- The plate is the floor of a robot's turning turret and joins it to the waist drive.
- Datum: waist axis on the plate's underside; x forward, y sideways.
- Below: a 230 mm disc with a pilot of 89.97 mm, 5 high. Twelve M12 threads lie under it on a 150 mm circle, the first at 15°, and a 10 mm dowel stands at x = 75.
- Above, all welded on: two cheeks, y = 135 to 160 on each side, x = ±157; cross plates at x = 130 to 150, front and rear; a rib behind the rear one, to x = −165; gussets outside the cheeks out to y = ±204.
- Below the front edge: a welded stop dog, 144 to 169 from the axis.
- Load: 3460 N m of forward tilt at worst, and less to either side with each swing.
- Water and cutting fluid mustn't stand between the walls.
- Quantity: 150 a year.

Everything on top is welded, so the plate is laser-cut from weldable S355, 20 mm thick. At 340 × 420 mm it reaches 13 mm beyond the cheeks' feet and 6 mm beyond the gussets, which leaves a ledge for the weld beads.

Welding pulls the plate out of flat. The underside is therefore faced afterwards, 1 mm deep over 232 mm, just wider than the disc, and the 90 mm bore is cut with it.

The tilt pulls on the outermost screws with 4 × 3460 / (12 × 0.15) = 7.7 kN each, well below what an M12 of class 12.9 is tightened to. The dowel's hole is 10.2 mm: the pilot centres the turret, and the dowel only has to turn it the right way round.

Four 6.8 mm holes hold the plate on the mill, and later drain the turret.

The part in CadQuery (millimetres):

```python
"""Turret plate."""

import cadquery as cq

CLEARANCE = {4: 4.5, 5: 5.5, 6: 6.6, 8: 9, 10: 11, 12: 13.5, 16: 17.5, 20: 22}
LEAD_IN = 0.5
FACING = 1  # is milled off a welded plate where a reducer bolts on


def corners(x, y):
    return [(x, y), (-x, y), (-x, -y), (x, -y)]


def slip(dowel):
    """For the loose end of a dowel; the play takes up the error of two drill jigs."""
    return dowel + 0.2


J1_RV = dict(out_pcd=150, out_screw=12, out_count=12, dowel=10)  # RV-120C class, hollow

J1_ADAPTER_D = 230
TURRET_PILOT = 90
TURRET_PLATE = (340, 420, 20)
JIG_D, TURRET_JIG_SPOTS = 6.8, corners(95, 100)  # hold a plate on the mill; in the turret they also drain it

# a bored seat with a lead-in where it opens, and the spot face round its lower mouth
r, under, thickness = TURRET_PILOT / 2, J1_ADAPTER_D + 2, TURRET_PLATE[2]
bore = (
    cq.Workplane("XZ")
    .polyline([
        (0, 0),
        (under / 2, 0),
        (under / 2, FACING),
        (r + LEAD_IN, FACING),
        (r, FACING + LEAD_IN),
        (r, thickness - LEAD_IN),
        (r + LEAD_IN, thickness),
        (0, thickness),
    ])
    .close()
    .revolve(360, (0, 0), (0, 1))
)

plate = (
    cq.Workplane("XY")
    .rect(*TURRET_PLATE[:2])
    .extrude(thickness)
    .edges("|Z")
    .fillet(6)
    .cut(bore)
)

plate = (
    plate.faces(">Z")
    .workplane(origin=(0, 0, 0))
    .polarArray(J1_RV["out_pcd"] / 2, 180 / J1_RV["out_count"], 360, J1_RV["out_count"])
    .hole(CLEARANCE[J1_RV["out_screw"]])
    .pushPoints([(J1_RV["out_pcd"] / 2, 0)])
    .hole(slip(J1_RV["dowel"]))
    .pushPoints(TURRET_JIG_SPOTS)
    .hole(JIG_D)
)

result = plate
```
